Folding propeller blades swing on a screw at their root. The blade is glass-filled nylon and needs a durable bearing there.

- The blade's eye is 4.3 mm thick, with a 9.0 mm drilled hole.
- The screw has a plain steel shoulder of 4.98 mm.
- Nylon washers lie against both faces of the eye. They must press on the blade, since their friction steadies it.
- At 6,100 rpm the blade pulls outward with an estimated 1.2 kN.
- It swings up to 90° each way when folded by hand, and only slightly in flight.
- Rain and chemical spray; no regular greasing.
- The part must stay in the blade when the screw is taken out.
- 960 a year.

Pressure decides this part. Over a 5.02 mm bore 4 mm long, 1.2 kN is 60 MPa. That is too much for porous sintered bronze, so the bush is turned from solid phosphor bronze, which also tolerates the wet. Movement under load is small, so it can run without regular grease.

Its 9.04 mm outside gives 0.04 mm of interference in the eye, which holds it when the screw is out. It also spreads the pull over a wider area of nylon, 3.6 mm long since the tapered end doesn't bear: 1,200 / (9 x 3.6) = 37 MPa.

At 4 mm it is 0.3 mm shorter than the eye is thick. Pressed in centrally, it stays below both faces, and the washers bear on the blade as they must. One end tapers to 8.7 mm over 0.4 mm and goes in first, so the bush starts straight and doesn't shave the hole.

The part in build123d (millimetres):

```python
"""Blade bush. Of solid drawn bronze, since its bore bears the blade's whole pull; the tapered end is pressed in first."""

from build123d import *

GRIP = 0.04  # interference of plugs and bushes that are pushed home
PIVOT_D = 5
BLADE_BUSH_D, BLADE_BUSH_L, BLADE_BUSH_PLAY, BLADE_BUSH_LEAD, BLADE_BUSH_LEAD_D = 9, 4, 0.02, 0.4, 8.7
UP = (Align.CENTER, Align.CENTER, Align.MIN)
CUT = Mode.SUBTRACT


def rod(d, start, end, end_d=None, mode=Mode.ADD):
    """Adds or cuts a round between two points, tapered if end_d is given."""
    way = Vector(end) - Vector(start)
    with Locations(Plane(start, z_dir=way)):
        if end_d is None:
            Cylinder(d / 2, way.length, align=UP, mode=mode)
        else:
            Cone(d / 2, end_d / 2, way.length, align=UP, mode=mode)


def disc(d, z0, z1, end_d=None, mode=Mode.ADD):
    rod(d, (0, 0, z0), (0, 0, z1), end_d, mode)


with BuildPart() as bush:
    disc(BLADE_BUSH_D + GRIP, BLADE_BUSH_LEAD, BLADE_BUSH_L)
    disc(BLADE_BUSH_D + GRIP, BLADE_BUSH_LEAD, 0, BLADE_BUSH_LEAD_D)
    disc(PIVOT_D + BLADE_BUSH_PLAY, 0, BLADE_BUSH_L, mode=CUT)

result = bush.part
```
